Six arms leave the drone's body through openings in its thin shells. Each needs a seal that keeps spray and hose water out and stops the shell from rattling on the arm.

Take the arm's axis as datum, with x outward from the shell's outer face. The arm is an octagonal aluminium section, 40 across flats, with 5.5 corner radii. The opening is 48 square with 5 mm corners, centred on the arm. Its wall is 1.5 thick and is split level with the axis, with a 1.2 gap: the lower shell comes up from below, and the canopy is lifted off for service. Above and below the split the wall leans inward by 3°.

The seal is slid on from the arm's outer end before the shells close round it. It lives in sun, farm chemicals and vibration. Yearly need: 1,800.

A soft ring must grip an octagon inside and hold a split, leaning wall outside. EPDM stands sun and weather and stretches over the arm. It is pressed round an octagonal core, in a mould that parts along the axis so that the outer groove comes free.

The bore is 39.6 across flats, 0.4 under the arm, so it grips without glue. The neck is 48.8 square in the 48 mm opening and leaves 4.6 of rubber at the flats. Outside, a flange 55 square and 3 thick covers the opening's edge by 3.5 all round. Inside, a lip 50.4 square stands 0.8 proud of the neck, enough to keep the shells from slipping off.

The groove between them is 3.3 wide, though the wall is only 1.5: over 24 mm of height the 3° lean moves the wall in by another 1.3. The flange's outer edge is rounded by 2.

It is the neck that keeps hose water out. The flange's inner face is flat, so at the top and bottom of the opening the leaning wall stands 1.3 behind it, and a neck of 48 in a 48 opening would be pressed only by the little that the arm stretches it. At 48.8, the shells squeeze the rubber by at least 0.4 a side at nominal size.

That alone would leave a hole on each side. The strip that fills the shells' seam starts 26 from the arm's axis, so beside the neck the 1.2 gap would be open for 2, and water that gets behind the flange would run down into it. So the neck has a rib on each side, from flange to lip: 1.6 high, centred 0.6 above the axis, and reaching out to 26.2 from the arm's middle, where it presses on the strip's end. The shells' edges squeeze it to 1.2. The ring goes on only one way up, so a nick 1.5 deep in the flange's edge marks the top.

The model, in build123d:

```python
"""Arm grommet."""

from math import cos, radians, sin
from build123d import *

NOTCH, NOTCH_R = 48, 5
GROMMET_FLANGE, GROMMET_R, GROMMET_T = 55, 10, 3
GROMMET_NECK, GROMMET_LIP, GROMMET_GRIP = 4.8, (0.8, 1.5), 0.4
GROMMET_SQUEEZE = 0.4  # of the neck by the shells, a side
NECK_W, NECK_R = NOTCH + 2 * GROMMET_SQUEEZE, NOTCH_R + GROMMET_SQUEEZE
SEAM_GAP = 1.2  # between the shells, upward from the arm's axis
GROMMET_RIB, GROMMET_NICK = (26.2, 1.6), 1.5  # the ribs' reach from the arm's middle and their height; the nick's radius
STUB_FLATS = 40
STUB_CORNER = 5.5
X = Vector(1, 0, 0)
Z = Vector(0, 0, 1)


def sind(angle):
    return sin(radians(angle))


def cosd(angle):
    return cos(radians(angle))


def polar(r, angle, z=0):
    return (r * cosd(angle), r * sind(angle), z)


def polygon(points, plane=Plane.XY, radius=0, inset=0):
    """A closed outline, moved in by inset, with rounded corners."""
    with BuildSketch(plane) as sketch:
        with BuildLine():
            Polyline(*(shifted(points, inset) if inset else points), close=True)
        make_face()
        if radius:
            fillet(sketch.vertices(), radius)
    return sketch.sketch


def shifted(points, by):
    """The corners of an outline whose sides have moved to their left."""
    out = []
    for before, at, after in zip(points[-1:] + points[:-1], points, points[1:] + points[:1]):
        a, b = (Z.cross(Vector(q) - Vector(p)).normalized() for p, q in ((before, at), (at, after)))
        out.append(tuple(Vector(at) + (a + b) * (by / (1 + a.dot(b))))[:2])
    return out


def octagon(flats, x):
    """The stub's section, grown to that width over the flats."""
    points = [polar(flats / 2 / cosd(22.5), 22.5 + 45 * k)[:2] for k in range(8)]
    return polygon(points, Plane.YZ.offset(x), STUB_CORNER + (flats - STUB_FLATS) / 2)


with BuildPart() as grommet:
    with BuildSketch(Plane.YZ):
        RectangleRounded(GROMMET_FLANGE, GROMMET_FLANGE, GROMMET_R)
    extrude(amount=GROMMET_T)
    fillet(grommet.edges().group_by(Axis.X)[-1], 2)
    with BuildSketch(Plane.YZ):
        RectangleRounded(NECK_W, NECK_W, NECK_R)
    extrude(amount=-GROMMET_NECK)
    with BuildSketch(Plane.YZ.offset(-GROMMET_NECK)):  # the lip behind the shells' wall
        RectangleRounded(NECK_W + 2 * GROMMET_LIP[0], NECK_W + 2 * GROMMET_LIP[0], NECK_R + GROMMET_LIP[0])
    extrude(amount=GROMMET_LIP[1])
    with BuildSketch(Plane.YZ):  # a rib on each side fills the shells' seam as far as its strip
        with Locations((0, SEAM_GAP / 2)):
            Rectangle(2 * GROMMET_RIB[0], GROMMET_RIB[1])
    extrude(amount=GROMMET_LIP[1] - GROMMET_NECK)
    with BuildSketch(Plane.YZ):  # a nick in the flange's edge marks the top
        with Locations((0, GROMMET_FLANGE / 2)):
            Circle(GROMMET_NICK)
    extrude(amount=GROMMET_T, mode=Mode.SUBTRACT)
    extrude(octagon(STUB_FLATS - GROMMET_GRIP, -GROMMET_NECK), GROMMET_NECK + GROMMET_T, dir=X, mode=Mode.SUBTRACT)

result = grommet.part
```
